The first gear of a toy-sized wheel drive sits on the motor's shaft and turns a crown gear at right angles to it.

The motor's shaft is 1 mm thick, with a straight knurl about 1.08 mm across. It points at the crown's axis, and I count from that axis along the shaft. The shaft ends at 4.6 mm. The crown is acetal, with 34 teeth of module 0.3 and 20° pressure angle, between radius 5.05 and 5.85 mm. Measured from the motor's axis, its tooth tips lie 1.38 mm away and its tooth roots 2.0 mm.

The reduction must be 3.4:1. The housing leaves a bore of 4.5 mm from 4.2 to 7.1 mm. The motor runs at up to 10,500 rpm and stalls at 0.65 mN m. It should run quietly in grease. We use 60,000 a year.

34 / 3.4 gives ten teeth. Ten standard teeth at 20° would be undercut at their roots; a profile shift of about 0.41 avoids that, and I use 0.4. The tip diameter comes to 3.72 mm, which leaves 0.14 mm to the crown's roots.

The load is small: 0.65 mN m at 1.5 mm is 0.43 N on the teeth. Nylon carries that, runs quietly, and is unlike the crown's acetal, which suits a sliding pair.

The gear is 2.3 mm long, from 4.6 to 6.9 mm, so it covers the crown's teeth with room at both ends. The bore is 0.99 mm, and the knurl bites into it when the pinion is pressed on. 0.75 mm of plastic remains between bore and tooth roots. A 0.2 mm lead-in at one end starts the shaft straight. Moulding forms teeth and bore in one shot.

CAD program (build123d, mm):

```python
"""Motor pinion. z = 0 is its end nearest the crown's axis, 4.6 mm from it; z points to the motor, whose shaft enters at the other end."""

import math
from build123d import *

PIN_D = 1
MODULE, PRESSURE, SHIFT, THINNING = 0.3, 20, 0.4, 0.03
PINION_TEETH = 10
PINION_L = 2.3
UP = (Align.CENTER, Align.CENTER, Align.MIN)


def tan(degrees):
    return math.tan(math.radians(degrees))


def post(places, start, end, d, draft=0.0, mode=Mode.ADD, on=Plane.XY):
    """Round posts or holes from level start to level end; d is the size at the end, and the start is wider by the draft."""
    wide = d + 2 * abs(end - start) * tan(draft)
    low, high = (wide, d) if end > start else (d, wide)
    with Locations(*[on.location * Pos(x, y, min(start, end)) for x, y in places]):
        if draft:
            Cone(low / 2, high / 2, abs(end - start), align=UP, mode=mode)
        else:
            Cylinder(d / 2, abs(end - start), align=UP, mode=mode)


def hole(places, mouth, bottom, d, draft=0.0, on=Plane.XY):
    post(places, mouth, bottom, d, draft, Mode.SUBTRACT, on)


def lead_in(places, mouth, inward, d, size=0.3, on=Plane.XY):
    """A 45 degree chamfer at the mouth of holes; inward is +1 or -1."""
    hole(places, mouth, mouth + inward * size, d, 45, on)


def half_tooth(teeth, shift, r):
    """Half the angle that an involute tooth fills at radius r, in radians."""
    pitch_r, angle = MODULE * teeth / 2, math.radians(PRESSURE)
    there = math.acos(min(pitch_r * math.cos(angle) / r, 1))
    return (MODULE * (math.pi / 2 + 2 * shift * math.tan(angle)) - THINNING) / (2 * pitch_r) + math.tan(angle) - angle - math.tan(there) + there


def spur(teeth, z):
    """A spur gear's outline at level z. Wheels have a tooth toward +y, pinions a gap toward +y and -y."""
    pinion = teeth == PINION_TEETH
    shift, pitch_r = SHIFT if pinion else -SHIFT, MODULE * teeth / 2
    tip, root = pitch_r + MODULE * (shift + (0.8 if pinion else 1)), pitch_r + MODULE * (shift - (1.25 if pinion else 1.1))
    low = max(root, pitch_r * math.cos(math.radians(PRESSURE)))
    flank = [(r, half_tooth(teeth, shift, r)) for r in (low, (low + tip) / 2, tip)]
    edges, step = [], 2 * math.pi / teeth
    for k in range(teeth):
        at = lambda r, a: Vector(r * math.cos(a + k * step + (0 if pinion else math.pi / 2)), r * math.sin(a + k * step + (0 if pinion else math.pi / 2)), z)
        rise, fall = [at(r, -a) for r, a in flank], [at(r, a) for r, a in reversed(flank)]
        gap = [fall[-1], *([at(root, flank[0][1] + 0.03), at(root, step - flank[0][1] - 0.03)] if low > root else []), at(low, step - flank[0][1])]
        edges += [Edge.make_three_point_arc(*rise), Edge.make_line(rise[-1], fall[0]), Edge.make_three_point_arc(*fall)]
        edges += [Edge.make_line(a, b) for a, b in zip(gap, gap[1:])]
    return Face(Wire(edges))


with BuildPart() as pinion:
    extrude(spur(PINION_TEETH, 0), PINION_L)
    hole([(0, 0)], 0, PINION_L, PIN_D - 0.01)
    lead_in([(0, 0)], PINION_L, -1, PIN_D - 0.01, 0.2)

result = pinion.part
```
